Please design the wall that closes a drone's wing just ahead of the aileron. It ties the upper and lower skins together and carries the aileron's hinges.

Datum is the hinge line, at the control horn. The wall's rear face is 8.2 ahead of that line. The bay runs from 322 inboard to 420 outboard, and the skins stand about 14 apart there, the hinge line lying slightly below the middle. Four hinge arms, round and 4.5 thick, pass through at −280, −40, +110 and +380 (outboard positive). Glued blocks, 14 × 8.6, hold them on the front face. Wing ribs butt against that face too.

An aileron at full throw at 30 m/s puts about 16 N on its four hinges, and the pushrod adds 14 N near the horn. The skins are held by carbon, so they hardly change length between −10 and +40 °C. There is one wall in each wing: 300 a year.

What matters here is length: 742 mm that must stay put between skins that hardly move. A nylon strip would change by over 2 mm in 30 K. Plywood barely moves, is light, and takes glue on its edges and faces, so the wall is 3 mm plywood cut on the laser.

The edges follow the skins with 0.18 left for adhesive. I take the lower of the heights at the front and rear face, so that a square-cut edge fits under the sloping skin.

The arm holes are 4.7, which leaves 0.1 all round for glue. About 4 mm of wood remains below each hole. That would be little for an arm held by its hole alone, but the block on the front face holds the arm over a further 6 mm. The block is glued only to the wall, so the arm's bending still ends there. With all 16 N on one arm, 9.7 from the wall's middle, that is 155 N mm, or 11 N at each skin. The pushrod's 14 N pushes along the arm, square to the wall; if the same arm takes it all, that adds 6 N at the upper skin. At the block's upper edge, up to 3.7 from that skin, these 17 N make 63 N mm, and 3 MPa over the block's 14 mm of width. Birch plywood bears about 10 MPa even across its face grain.

Both faces are alike, so the same piece, turned over, fits the other wing.

CAD program (build123d, mm):

```python
"""Aileron web, drawn lying flat: x runs outboard from the horn, y up from the hinge line, and z forward from the middle of the wall's thickness, which stands 9.7 ahead of that line."""

import math
from collections import namedtuple
from build123d import *

SKIN = 1  # wing, tailplane and fins
BOND = 0.18  # bond line under a skin
PLY = 3  # ribs, webs, frames and trays
HALF_SPAN = 1750
WING_Z, INCIDENCE, DIHEDRAL = 373, 3, 0.7
ROOT_CHORD, TIP_CHORD, TIP_SWEEP = 335, 212, 55
WING_FOIL = (0.12, 0.04)  # thickness, camber
BOOM_X, STUB_HALF = 505, 38  # each boom carries a short length of wing
JOINT_OUT = BOOM_X + STUB_HALF
AILERON_X = 940
TIP_X = 1682
BOOM_Z = 315
FIN_LEAN = 10.5
FIN_SWEEP = 27.5
FIN_LE = 1000
FIN_CHORD = 190
RUDDER_FOOT = 42
RUDDER_TOP = 228
TAIL_Z = 571
TAIL_LE = 1131
TAIL_CHORD = 170
TAIL_HALF = 410
Flap = namedtuple("Flap", "chord nose shroud lever")  # hinge to trailing edge, nose radius, skin's edge ahead of the hinge, horn length
AILERON, TAIL_FLAP = Flap(50, 7.2, 4, 22), Flap(41, 5.1, 3.5, 20)
RUDDER_FLAP = TAIL_FLAP._replace(lever=27)
AILERON_HORN, AILERON_Z, ELEVATOR_HORN, RUDDER_HORN = 1262, 5.4, 196, 121
HINGE_WEB = 8.2  # the closing web's face ahead of the hinge
POINT_D = 4.5
FLAP_GAP = 1.5
AILERON_GAP = 2
Servo = namedtuple("Servo", "long wide high ears axis z pitch rows hole screw pilot")  # case sizes; z: its middle in the hinge frame; the holes in its ears, their screws and pilot holes
STANDARD_SERVO = Servo(40.4, 20, 36.7, 54.5, 10.1, 1.1, 49.5, (-5, 5), 4.4, 3.5, 2.8)  # the standard hobby servo: four holes of 4.4 on 49.5 x 10
TAIL_SERVO = Servo(30, 14, 33, 42, 7.5, -0.7, 37.6, (0,), 2.3, 2.2, 1.7)
SERVOS = dict(aileron=STANDARD_SERVO, rudder=TAIL_SERVO._replace(z=-1.2), elevator=TAIL_SERVO)
WING = Pos(0, 0, WING_Z) * Rot(-INCIDENCE, 0, 0)
OUTER = WING * Pos(JOINT_OUT, 0, 0) * Rot(0, -DIHEDRAL, 0) * Pos(-JOINT_OUT, 0, 0)
BOOM_AXIS = Pos(BOOM_X, 0, BOOM_Z)
FIN = BOOM_AXIS * Rot(0, -FIN_LEAN, 0)
TAIL = Pos(0, 0, TAIL_Z)


def twin(place, symmetric="x"):
    """The mirrored place on the right side, for a piece that is symmetric across its own x, y or z (or that is mirrored in x)."""
    plane = Plane(place)
    flip = lambda v, sign=1: Vector(-v.X, v.Y, v.Z) * sign
    return Location(Plane(flip(plane.origin), x_dir=flip(plane.x_dir, -1 if symmetric == "x" else 1), z_dir=flip(plane.z_dir, -1 if symmetric == "z" else 1)))


def flat(sketch, thick):
    """A piece cut from sheet, centred on its own XY plane."""
    with BuildPart() as plate:
        extrude(Pos(0, 0, -thick / 2) * sketch, thick, dir=(0, 0, 1))
    return plate.part


def foil_point(t, chord, foil, grow):
    """A point of a NACA section, grown outward; t runs from -1 (trailing edge, below) through 0 (nose) to 1."""
    def core(t):
        s = t * t
        half = 5 * foil[0] * (0.2969 * abs(t) - 0.126 * s - 0.3516 * s ** 2 + 0.2843 * s ** 3 - 0.1036 * s ** 4)
        line = foil[1] * (1 - ((s - 0.4) / (0.4 if s < 0.4 else 0.6)) ** 2)
        return Vector(s * chord, (line + math.copysign(half, t)) * chord)
    along = (core(min(t + 1e-4, 1)) - core(max(t - 1e-4, -1))).normalized()
    p = core(t) + Vector(-along.Y, along.X) * grow
    return p.X + max(grow, 0) * t ** 16, p.Y


def foil_height(y, side, chord, foil, grow=0.0):
    """Height of the upper (1) or lower (-1) face at y behind the nose."""
    low, high = 0, 1
    for _ in range(24):
        t = (low + high) / 2
        low, high = (t, high) if foil_point(side * t, chord, foil, grow)[0] < y else (low, t)
    return foil_point(side * t, chord, foil, grow)[1]


def chord(x):
    return ROOT_CHORD + (TIP_CHORD - ROOT_CHORD) * abs(x) / HALF_SPAN


def nose(x):
    return SKIN + TIP_SWEEP * abs(x) / HALF_SPAN


def wing_height(x, y, side, grow=0.0):
    return foil_height(y - nose(x), side, chord(x), WING_FOIL, grow)


def fin_nose(h):
    return FIN_LE + h * math.tan(math.radians(FIN_SWEEP))


def aileron_hinge(x):
    return Vector(x, nose(x) + chord(x) + SKIN - AILERON.chord, AILERON_Z)


AILERON_SWEEP = math.degrees(math.atan((aileron_hinge(0).Y - aileron_hinge(HALF_SPAN).Y) / HALF_SPAN))
AILERON_DROOP = math.degrees(math.atan(AILERON_Z / AILERON.chord))
AILERON_IN_WING = Pos(aileron_hinge(AILERON_HORN)) * Rot(0, 0, -AILERON_SWEEP)
ELEVATOR_IN_TAIL = Pos(ELEVATOR_HORN, TAIL_LE + TAIL_CHORD + SKIN - TAIL_FLAP.chord, 0)
RUDDER_IN_FIN = Pos(0, fin_nose(RUDDER_HORN) + FIN_CHORD + SKIN - TAIL_FLAP.chord / math.cos(math.radians(FIN_SWEEP)), RUDDER_HORN) * Rot(-FIN_SWEEP, 0, 0) * Rot(0, -90, 0)  # in the right fin


def hinge_web(corners, points):
    """The web that closes a wing or tailplane ahead of a hinge, with holes for the hinge points."""
    with BuildSketch() as web:
        Polygon(*corners, align=None)
        with Locations([(x, 0) for x in points]):
            Circle(POINT_D / 2 + 0.1, mode=Mode.SUBTRACT)
    return flat(web.sketch, PLY)


class Control(namedtuple("Control", "hinge flap servo span splice mitres fixed sliding droop screw")):
    """span, splice, and the fixed and the sliding hinge points: along the hinge; screw: the horn screws' length."""

    @property
    def points(self):
        return self.fixed + self.sliding


def along_rudder(h):
    return (h - RUDDER_HORN) / math.cos(math.radians(FIN_SWEEP))


CONTROLS = dict(
    aileron=Control(OUTER * AILERON_IN_WING, AILERON, SERVOS["aileron"], (AILERON_X + AILERON_GAP - AILERON_HORN, TIP_X - AILERON_GAP - AILERON_HORN), 42, (-AILERON_SWEEP, -AILERON_SWEEP), (-40,), (-280, 110, 380), AILERON_DROOP, 16),
    elevator=Control(TAIL * ELEVATOR_IN_TAIL, TAIL_FLAP, SERVOS["elevator"], (FLAP_GAP / 2 - ELEVATOR_HORN, TAIL_HALF - FLAP_GAP - ELEVATOR_HORN), 40, (0, 0), (-30,), (-160, 80, 180), 0, 13),
    rudder=Control(twin(FIN) * RUDDER_IN_FIN, RUDDER_FLAP, SERVOS["rudder"], (along_rudder(RUDDER_FOOT), along_rudder(RUDDER_TOP)), None, (0, FIN_SWEEP), (-62, 87), (), 0, 13))

def edge(x, side):
    return x - AILERON_HORN, side * min(side * wing_height(x, aileron_hinge(x).Y - HINGE_WEB - back, side, -BOND) for back in (0, PLY)) - AILERON_Z

ends = (AILERON_X - 0.2, TIP_X + 0.3)

result = hinge_web([*(edge(x, -1) for x in ends), *(edge(x, 1) for x in ends[::-1])], CONTROLS["aileron"].points)
```
